- Covers the axle nut of a robot's wheel against mud and water, and comes off by hand or with a simple lever when the wheel is changed.
- Datum: the wheel hub's outer face, outward positive.
- The hub has a round spigot, 40.1 mm in diameter and 10 mm long. A groove in its middle, with a 37 mm floor, holds an O-ring of 2 mm cord.
- Inside, the axle's end reaches 23.5 mm. The nut is 28 mm across its corners.
- Six-millimetre button screws stand on a 72 mm circle, with heads 10.5 mm wide.
- Round them stands the wheel's rim, 14 mm out from the datum, with an opening 96 mm wide.
- The cap may stand out by 30 mm at most; it is among the robot's widest points.
- It turns at 60 rpm, outdoors, and brushes against gates.
- Needed: 240 a year.

An O-ring on the hub can both seal the cap and hold it, so the cap needs no thread or screw. A bore of 40.2 mm leaves the 2 mm cord 1.6 mm of room, a squeeze of 20 %. The bore's mouth has a 1 mm chamfer, which leads it over the ring without cutting it.

A closed cap, though, traps air. The ring seals 4.8 mm before the foot is seated, which squeezes some 20 cm³ of air into 14. That pushes back with 55 N, and with 80 N once the sun has warmed it by 40 K, while the ring holds with only some 60 N: the cap creeps off its seat. So this one has a 3 mm vent hole through its side, 18 mm from the datum, shut with a rubber plug. There the plug lies 10 mm behind the face that brushes against gates, clears the hub's spigot and has 6 mm of room beside the nut. With the plug put in after the cap, the same warmth pushes with only 18 N. The plug must also come out before the cap: otherwise suction adds up to some 40 N to the pull.

But for its vent, the cap is a plain cup, 28 mm long with a 3 mm end. That clears the axle by 1.5 mm and keeps the robot's width down. At 48 mm outside, the wall is 3.9 mm thick, enough to take knocks from gateposts, and the screw heads stay nearly 7 mm away.

For a cap that sticks, a 2 mm chamfer round the foot lets a lever in. The outer edge is broken by 1.5 mm.

It is turned from 6061 bar, with the outer face finished in soft jaws, drilled and deburred for the vent, then anodised.

CAD program (build123d, mm):

```python
"""Hub cap. z runs outward along the axle from the robot's centre plane; the hub's outer face, the datum, lies at z = 280."""

from build123d import *

EYE_Z = 274
CAP_D, CAP_TOP = 48, 308
CAP_BORE = 40.2
VENT_D, VENT_Z = 3, 298


def turned(steps, at=Plane.XZ, mode=Mode.ADD):
    """A body of revolution from the corners of its half section: (diameter, z), or (diameter, z, chamfer)."""
    corners, points = [Vector(s[0] / 2, s[1]) for s in steps], []
    for k, step in enumerate(steps):
        cut = [corners[k] + (corners[j] - corners[k]).normalized() * step[2] for j in (k - 1, (k + 1) % len(steps))] if len(step) > 2 else [corners[k]]
        points += [(p.X, p.Y) for p in cut]
    with BuildSketch(at) as half:
        Polygon(*points, align=None)
    revolve(half.sketch, Axis(at.origin, at.y_dir), mode=mode)


CAP_FLOOR = CAP_TOP - 3

with BuildPart() as cap:
    turned([(CAP_BORE, EYE_Z + 6, 1), (CAP_D, EYE_Z + 6, 2), (CAP_D, CAP_TOP, 1.5), (0, CAP_TOP), (0, CAP_FLOOR), (CAP_BORE, CAP_FLOOR)])  # it pulls off by hand, with some 60 N; a lever gets under the chamfer at its foot
    with Locations(Pos(0, CAP_D / 2, VENT_Z) * Rot(90, 0, 0)):  # the vent: a rubber plug shuts it once the cap is on, and comes out before the cap does
        Cylinder(VENT_D / 2, CAP_D / 2, mode=Mode.SUBTRACT)

result = cap.part
```
